A serving robot watches the floor in front of it with a depth camera, 90 x 25 x 25 mm and 72 g, and this bracket holds it behind the front cover. The datum is a pair of M4 threads, 45 mm apart, in a level plate: the middle of the camera's mounting face lies 33 mm ahead of them and 91 mm above the plate, pitched 30 degrees down to the front, with two M3 threads 45 mm apart. A computer's face stands 12 mm behind the threads, the cover's inside 59 mm ahead, with a 2 mm clear pane on it in front of the camera, and a deck 125 mm above. Allow a 10 N tug from the camera's lead; 150 pieces a year.

Two folds do it: a foot on the plate, an upright, and a top flange that slopes forward and down at 30 degrees to seat the camera. I laser-cut 2 mm S235, 72 mm wide, and bend it. The lead leaves the middle of the camera's side, 102 mm above the plate, so the 10 N tug puts 1020 / 48 = 21 MPa into the foot's bend.

The foot runs back from the upright and ends 4 mm short of the computer. Its two screws go in from above, through slots 4.5 wide and 8.5 long from front to back. The camera's upper front edge stands only 0.7 mm behind the pane, and a foot bent 1 degree too far forward moves that edge 1.8 mm, so with round holes it would end 1.1 mm into the pane. In its slots such a bracket slides 2 mm back before the cover goes on, which leaves 0.9 mm to the pane and 2 mm to the computer.

The camera's screws are the awkward ones. They enter from under the sloping flange, and their axes run back through the upright, meeting it 58 mm above the plate. I cut two slots there, 9 wide and 28 high, so that a driver reaches both screws at their slant. The steel is blackened.

CAD program (CadQuery, mm):

```python
"""Camera bracket. Tilts a depth camera down behind the front cover. The origin lies on the plate under its upright, 14 mm ahead of the M4 threads."""

import math
import cadquery as cq

CLEAR = {3: 3.4, 4: 4.5, 5: 5.5, 6: 6.6, 8: 9}
PLATE_T = 4  # the level plate under the foot
THIN_T = 2  # brackets
UPPER_Z = 208
UPPER_TOP = UPPER_Z + PLATE_T
DEPTH_HOLES = 45
BRACKET_W, BRACKET_Y, BRACKET_FOOT, BRACKET_HOLE_Y, BRACKET_ACCESS = 72, 202, 180, 188, (9, 28)
BRACKET_SLOT = 8.5  # length of the foot's slots: the bracket slides 2 either way
BASE_CAMERA_Y, BASE_CAMERA_Z, BASE_TILT = 221, 303, 30  # it sees the floor from 170 ahead of the front cover

t, tilt = THIN_T, math.radians(BASE_TILT)
slope = math.tan(tilt)
camera_y, camera_z = BASE_CAMERA_Y - BRACKET_Y, BASE_CAMERA_Z - UPPER_TOP
camera = cq.Plane(origin=(0, camera_y, camera_z), xDir=(1, 0, 0), normal=(0, math.sin(tilt), math.cos(tilt)))
tip_top = camera.toWorldCoords((0, 10, 0))
tip_bottom = camera.toWorldCoords((0, 10, -t))

# corners of the bends, as (y, z)
foot_outer, foot_inner = (t / 2, 0), (-t / 2, t)
top_outer = (-t / 2, camera_z + (camera_y + t / 2) * slope)
top_inner = (t / 2, camera_z + (camera_y - t / 2) * slope - t / math.cos(tilt))

bracket = (
    cq.Workplane("YZ")
    .polyline([
        (BRACKET_FOOT - BRACKET_Y, 0),
        foot_outer,
        top_inner,
        (tip_bottom.y, tip_bottom.z),
        (tip_top.y, tip_top.z),
        top_outer,
        foot_inner,
        (BRACKET_FOOT - BRACKET_Y, t),
    ])
    .close()
    .extrude(BRACKET_W / 2, both=True)
)
# the inner radius is one thickness
for (y, z), radius in [(foot_outer, 2 * t), (foot_inner, t), (top_outer, 2 * t), (top_inner, t)]:
    bracket = bracket.edges(cq.selectors.NearestToPointSelector((0, y, z))).fillet(radius)

camera_holes = (
    cq.Workplane(camera)
    .rarray(DEPTH_HOLES, 1, 2, 1)
    .circle(CLEAR[3] / 2)
    .extrude(-t)
)

# the foot slides on its screws, to set the camera clear of the pane
foot_slots = (
    cq.Workplane("XY", origin=(0, BRACKET_HOLE_Y - BRACKET_Y, 0))
    .rarray(DEPTH_HOLES, 1, 2, 1)
    .slot2D(BRACKET_SLOT, CLEAR[4], 90)
    .extrude(t)
)

# a driver reaches the camera's screws through these
access_slots = (
    cq.Workplane("XZ", origin=(0, 0, camera_z - camera_y / slope))
    .rarray(DEPTH_HOLES, 1, 2, 1)
    .slot2D(BRACKET_ACCESS[1], BRACKET_ACCESS[0], 90)
    .extrude(t, both=True)
)

result = bracket.cut(camera_holes).cut(foot_slots).cut(access_slots)
```
